Our underwater vehicle floats slightly stern-heavy without ballast at the bow. Please design the weight that goes under each bow arm of its floor: 1.0 kg, within 5%.

Measure from the midpoint between its two main screws. The floor is 15 mm polyethylene, with M6 threads 55 mm fore and aft of that point. On one side of the vehicle a 6 mm bolt also passes through, 15 mm forward of it. Both sides should take the same part.

The floor's underside is 47 mm above the ground, and at least 20 mm must stay free. The arm reaches 70 mm forward of the midpoint; outboard, a side plate stands 27 mm away. The vehicle is set down on concrete and used in fresh water. 20 pieces a year.

A plain block is enough; the choice is which metal and which proportions. Lead would be smaller, but it is soft under screw heads and unpleasant to handle. 316 stainless needs no coating and survives being set down on concrete.

Flat bar of 50 x 20 mm weighs about 8 g per millimetre. Sawn to 130 mm and drilled, it comes to 1.02 kg. That length leaves 10 mm from each main screw's centre to the block's end, and stops 5 mm short of the arm's tip. Half the width is 25 mm, so the side plate is 2 mm away. The 20 mm thickness leaves 27 mm above the ground, or nearly 24 mm under a button head and 21 mm under a cap-head bolt.

All three holes are 6.6 mm clearance holes, right through. The third is drilled in every piece, so one part serves both sides. Tumbling takes off the saw's burrs, and passivating cleans the cut faces.

The part in OpenSCAD (millimetres):

```openscad
// Trim weight.

$fn = 96;

CLEAR_6 = 6.6;
WEIGHT = [130, 50, 20];
WEIGHT_SCREWS = [-55, 55];
WEIGHT_BOLT = 15;  // the starboard weight has a through bolt too, whose nut stands on the floor

eps = 0.01;

module holes(spots, d, depth) {
    for (p = spots)
        translate([p[0], p[1], -depth - eps])
            cylinder(d = d, h = depth + 2 * eps);
}

WEIGHT_HOLES = [for (x = concat(WEIGHT_SCREWS, [WEIGHT_BOLT])) [x, 0]];

module weight() {
    difference() {
        translate([-WEIGHT[0] / 2, -WEIGHT[1] / 2, -WEIGHT[2]])
            cube(WEIGHT);
        holes(WEIGHT_HOLES, CLEAR_6, WEIGHT[2]);
    }
}

weight();
```
